The calf feeder's hose pump needs a body for its tube to be squeezed against. It stands on a flat steel deck, and the rotor's axis is the datum.

The rotor carries three rollers of 16 mm, 120 degrees apart on a 19.4 mm radius, between two rims of 50 mm diameter. It fills the space from 3.5 to 24.5 mm above the deck. The silicone tube is 9.5 mm outside and 6.4 mm inside, with its middle 14 mm above the deck. Both its ends leave towards the same side, and collars of 13.5 mm on it must stop it from creeping. M4 screws pass from a flat cover through to the deck at ±31 mm along the tube's exit direction and ±35 mm across it.

It runs both ways at 300 rpm, with milk and 65 °C wash water. The tube gets replaced on the farm. 500 a year.

The race radius decides whether the pump seals. The rollers reach 27.4 mm from the axis, and two tube walls measure 3.1 mm. A 30 mm race leaves 2.6 mm, which squeezes them by a sixth: shut, but not crushed. The tube lies round half the circle and the rollers are 120 degrees apart, so at least one always closes it.

I mill the body from acetal plate, 80 mm square and 26 mm deep. Milk and hot wash water from a leaking tube do it no harm, and the square leaves at least 10 mm of wall round the race, but for the tube's slots. The depth clears the rotor by 1.5 mm under the cover.

Two slots, 9.5 mm wide, lead the tube out tangentially. They are open towards the cover, so a new tube is squeezed in past the rotor's rim from the front, with the body still in place. The cover's screws are the body's only ones too, so once the cover is off, two of them go back in at opposite corners and hold the body while the tube is changed. The 13.5 mm collars can't follow through the slots. Four 4.3 mm holes take the screws.

The model, in CadQuery:

```python
"""Pump housing."""

import cadquery as cq


def pairs(u, vs):
    """Places at plus and minus u, for each v."""
    return [(side * u, v) for v in vs for side in (-1, 1)]


DECK_Y = 200
PUMP_SIZE = 80
PUMP_DEPTH = 26
RACE_R = 30
PUMP_SCREWS = pairs(31, (-35, 35))
SILICONE_D = 9.5
LINE_Y = DECK_Y - 14
HOSE_AT = DECK_Y - LINE_Y


def make_pump_housing():
    """z = 0 on the deck. The tube comes in and goes out toward -x, through two slots; its collars stop it creeping."""
    h = PUMP_SIZE / 2
    slot_z = HOSE_AT - SILICONE_D / 2
    slot_y = RACE_R - SILICONE_D / 2
    slots = (
        cq.Workplane("XY", origin=(0, 0, slot_z))
        .pushPoints(pairs(slot_y, (0,)))
        .rect(SILICONE_D, h + 1)
        .extrude(PUMP_DEPTH - slot_z)
        .rotate((0, 0, 0), (0, 0, 1), 90)
        .translate((-(h + 1) / 2, 0, 0))
    )
    return (
        cq.Workplane("XY")
        .rect(PUMP_SIZE, PUMP_SIZE)
        .extrude(PUMP_DEPTH)
        .edges("|Z")
        .fillet(7)
        .cut(cq.Workplane("XY").circle(RACE_R).extrude(PUMP_DEPTH))
        .cut(slots)
        .cut(cq.Workplane("XY").pushPoints(PUMP_SCREWS).circle(4.3 / 2).extrude(PUMP_DEPTH))
    )


result = make_pump_housing()
```
